A vacuum pump's working parts lie in an oil tank bolted to a bracket. Datum: bracket face and shaft axis, in mm.

- Contents: 138 long, ±42.5 across, −43 to 58 up, with 0.65 L of oil at 60 to 80 °C, cooled by room air.
- Bracket: M6 threads at ±53.5 across, 74 and −44 up. A 1 mm rubber gasket is squeezed to 0.8.
- Roof, (along, across): inlet pipe 25.4 at (28, 18) and air valve 13.5 at (123, −24), both screwed to the contents and sealed by washers at 76.6 and 75.7 up. Fill plug M18 × 1.5 at (137, 25). Exhaust opening 20 at (60, −15), under a housing 49 in diameter, housing screws M4, 19 either side along. Oil caught in the housing runs back through two 2.5 holes, 19 either side across.
- Far end: sight glass 34 × 3 under an M36 × 1.5 ring, 38.5 up. Drain M10 × 1, 38.5 down.
- Pressure: 0.3 bar.
- Room: 230 long, 180 wide, 76 down.
- 5,000 a year.

A deep, thin-walled tank with fins, at 5,000 a year, suits die-cast aluminium, milled and tapped at the ports and then painted.

Inside and outside taper alike by 0.75°, so the side walls stay 3 mm thick. Seven fins a side run along the mould's pull. They add about 0.047 m² to the 0.043 m² of plain sides.

The roof is 6.5 mm thick for its threads. About 6 mm remains under the fill plug, or four turns. A 3 mm roof would give fewer than two. Because the roof slopes with the draft, each port has its own level spot face.

Inlet pipe and air valve are placed by the contents, so their holes are 27 and 15 mm and leave about 0.8 mm all round.

Four pads stand 0.8 mm proud of the joint. They meet the bracket and set the gasket's squeeze however hard the screws are drawn. Pressure pushes with at most 0.03 × 98 × 129 = 380 N, or 95 N a screw.

The part in FreeCAD (millimetres):

```python
"""Oil case.

The origin is the middle of the joint, 0.8 from the bracket face and 15 above the shaft.
Seen from the far end, x runs right, y up and z toward the viewer; the brief's "across" runs left.
INLET to FILLER are (-along, across). Levels (CASE_Z, GLASS_Z, DRAIN_Z, ..._FACE) count from 108 below the shaft.
"""

import math

import FreeCAD as App
import Part
from FreeCAD import Vector

CLOSE_M6 = 6.4
CORE_DRAFT = 0.75
GASKET_GAP = 0.8
CASE_PAD_D = 10  # pads round the screws bear on the bracket and set the gasket's squeeze
CASE_Z, CASE_L, CASE_W, CASE_H, CASE_ROOF_W = 123, 166, 98, 129, 89
CASE_WALL, CASE_ROOF, CASE_END, JOINT_STOCK = 3, 6.5, 4, 0.5
FINS, FIN_PITCH, FIN_ROOT_T, FIN_ROOT_R, FIN_END_T, FIN_END_W = 7, 15.5, 4.6, 1.5, 1.6, 112
FLANGE_W, FLANGE_H, FLANGE_T, LIP_W, LIP_T = 120, 134, 8, 105, 3
CASE_SCREW_PITCH, CASE_SCREW_RISE = 107, 118
CASE_SCREWS = [(s * CASE_SCREW_PITCH / 2, t * CASE_SCREW_RISE / 2) for s in (-1, 1) for t in (-1, 1)]
GLASS_Z, GLASS_VIEW = 146.5, 28
GLASS_THREAD = 36
GLASS_PITCH = 1.5
GLASS_THREAD_L = 9.75
GLASS_SEAT = 12
GLASS_D = 34
DRAIN_Z, DRAIN_THREAD = 69.5, 10  # DIN 910 M10x1
DRAIN_SPOT = 19
DRAIN_SPOT_DEPTH = 0.3
INLET, EXHAUST, BALLAST, FILLER = (-28, 18), (-60, -15), (-123, -24), (-137, 25)
INLET_FACE, EXHAUST_FACE, BALLAST_FACE, FILLER_FACE = 184.6, 186.2, 183.7, 185.3
EXHAUST_PITCH = 38
EXHAUST_PORT = 20
OIL_RETURN = 2.5
FILLER_THREAD = 18
GLASS, DRAIN = (0, GLASS_Z - CASE_Z), (0, DRAIN_Z - CASE_Z)
EXHAUST_SCREWS = [(EXHAUST[0] + s * EXHAUST_PITCH / 2, EXHAUST[1]) for s in (-1, 1)]
OIL_RETURNS = [(EXHAUST[0], EXHAUST[1] + s * EXHAUST_PITCH / 2) for s in (-1, 1)]
X, Y, Z = Vector(1, 0, 0), Vector(0, 1, 0), Vector(0, 0, 1)


def tapered(corners, height, taper):
    """A convex outline of (x, y, radius) corners, counterclockwise, raised from z = 0 with its walls leaning in."""
    lean, rise = height * math.tan(math.radians(taper)), Z * height
    points = [Vector(x, y, 0) for x, y, _ in corners]
    normals = [(q - p).cross(Z).normalize() for p, q in zip(points, points[1:] + points[:1])]
    faces, posts = [], []
    for i, (x, y, r) in enumerate(corners):
        before, after = normals[i - 1], normals[i]
        inward = (before + after) * (-1 / (1 + before.dot(after)))
        if r:
            centre = points[i] + inward * r
            ends = [(centre + n * r, centre + n * (r - lean) + rise) for n in (before, after)]
            angle = math.degrees(before.getAngle(after))
            faces.append(Part.makeLine(*ends[0]).revolve(centre, Z, angle))
        else:
            ends = [(points[i], points[i] + inward * lean + rise)]
        posts.append(ends)
    for this, following in zip(posts, posts[1:] + posts[:1]):
        (a, b), (c, d) = this[-1], following[0]
        faces.append(Part.Face(Part.makePolygon([a, c, d, b, a])))
    rims = [[e for f in faces for e in f.Edges if abs(e.CenterOfMass.z - z) < 1e-5] for z in (0, height)]
    faces += [Part.Face(Part.Wire(Part.sortEdges(rim)[0])) for rim in rims]
    skin = Part.makeCompound(faces)
    skin.sewShape()
    return Part.Solid(skin.Shells[0])


def rectangle(w, h, z=0):
    u, v = w / 2, h / 2
    return Part.makePolygon([Vector(x, y, z) for x, y in ((-u, -v), (u, -v), (u, v), (-u, v), (-u, -v))])


def end_cone(place, r1, r2, depth):
    """A cone that reaches from the case's end down to a depth, where its radius is r1."""
    return Part.makeCone(r1, r2, depth, Vector(*place, CASE_L - depth))


def holes(piece, places, down, *steps):
    """Stepped holes, each step a (diameter, depth), sunk into the piece from the places."""
    return piece.cut([Part.makeCylinder(d / 2, depth, place, down) for place in places for d, depth in steps])


def case_section(wall=0, roof=0):
    """The case's outline at its mouth, or, with a wall, that of the oil room."""
    side, top, knee = CASE_W / 2 - wall, CASE_ROOF_W / 2 - wall, (FINS - 1) * FIN_PITCH / 2
    r = 4 if wall else 3
    half = [(top, wall - CASE_H / 2, r), (side, -knee, 0), (side, knee, 0), (top, CASE_H / 2 - roof, r)]
    return half + [(-u, v, r) for u, v, r in reversed(half)]


def case_ears():
    x, y = (CASE_ROOF_W - 3) / 2, (FINS - 1) * FIN_PITCH / 2
    u, v = FLANGE_W / 2, FLANGE_H / 2
    ear = tapered([(x, y, 0), (u, y, 0), (u, v, 5), (x, v, 0)], FLANGE_T, 2)
    pair = [ear, ear.mirror(Vector(), X)]
    return pair + [e.mirror(Vector(), Y) for e in pair]


def case_room():
    height = CASE_L - CASE_END
    room = tapered(case_section(CASE_WALL, CASE_ROOF), height, CORE_DRAFT)
    room = room.makeFillet(1.5, [e for e in room.Edges if abs(e.CenterOfMass.z - height) < 1e-3])
    mouth = min(room.Faces, key=lambda f: f.CenterOfMass.z)
    room = room.fuse(mouth.extrude(Z * -JOINT_STOCK))
    room = room.cut(end_cone(GLASS, 22, 23, GLASS_SEAT + 3))  # boss
    return room.cut(end_cone(DRAIN, 8.5, 9, 8))  # boss


def case_casting():
    fin = Part.makeLoft([rectangle(FLANGE_W, FIN_ROOT_T), rectangle(FIN_END_W, FIN_END_T, CASE_L)], True, True)
    fin = fin.makeFillet(0.6, sorted(fin.Edges, key=lambda e: e.Length)[-4:])
    fins = [fin.translated(Y * ((i - (FINS - 1) / 2) * FIN_PITCH)) for i in range(FINS)]

    casting = tapered(case_section(), CASE_L, CORE_DRAFT).fuse(fins).removeSplitter()
    roots = [e for e in casting.Edges
             if e.Length > CASE_L - 1 and abs(abs(e.CenterOfMass.x) - CASE_W / 2) < 2]
    casting = casting.makeFillet(FIN_ROOT_R, roots)
    casting = casting.fuse(case_ears()).removeSplitter()
    u, v = LIP_W / 2, FLANGE_H / 2
    lip = tapered([(-u, -v, 0), (u, -v, 0), (u, v, 0), (-u, v, 0)], LIP_T, 2)
    casting = casting.fuse(lip).removeSplitter()
    pads = [Part.makeCylinder(CASE_PAD_D / 2, GASKET_GAP, Vector(x, y, -GASKET_GAP)) for x, y in CASE_SCREWS]
    casting = casting.fuse(pads).removeSplitter()
    casting = casting.cut(case_room())
    # cored for the sight glass
    casting = casting.cut(end_cone(GLASS, GLASS_D / 2 - 0.7, GLASS_D / 2 - 0.1, GLASS_SEAT - 0.5))
    return casting.cut(end_cone(GLASS, GLASS_VIEW / 2, GLASS_VIEW / 2 + 1.2, GLASS_SEAT + 3))


def on_roof(place, level):
    x, y = place
    return Vector(-y, level - CASE_Z, -x - GASKET_GAP)


ROOF_PORTS = [  # place, level and diameter of the spot face, hole
    (INLET, INLET_FACE, 36, 27), (EXHAUST, EXHAUST_FACE, 50, EXHAUST_PORT),
    (BALLAST, BALLAST_FACE, 26, 15), (FILLER, FILLER_FACE, 26, FILLER_THREAD)]

case = case_casting()
for port, seat, face, d in ROOF_PORTS:
    case = holes(case, [on_roof(port, seat + 4)], -Y, (face, 4), (d, 14))
case = holes(case, [on_roof(p, EXHAUST_FACE) for p in EXHAUST_SCREWS], -Y, (4, 10))
case = holes(case, [on_roof(p, EXHAUST_FACE) for p in OIL_RETURNS], -Y, (OIL_RETURN, 10))
case = holes(case, [Vector(x, y, FLANGE_T) for x, y in CASE_SCREWS], -Z, (CLOSE_M6, FLANGE_T + GASKET_GAP))
case = holes(case, [Vector(*GLASS, CASE_L)], -Z,
             (GLASS_THREAD, GLASS_THREAD_L), (GLASS_THREAD - GLASS_PITCH, GLASS_SEAT))
case = holes(case, [Vector(*DRAIN, CASE_L)], -Z, (DRAIN_SPOT, DRAIN_SPOT_DEPTH), (DRAIN_THREAD, 9))

result = case
Part.show(result)
```
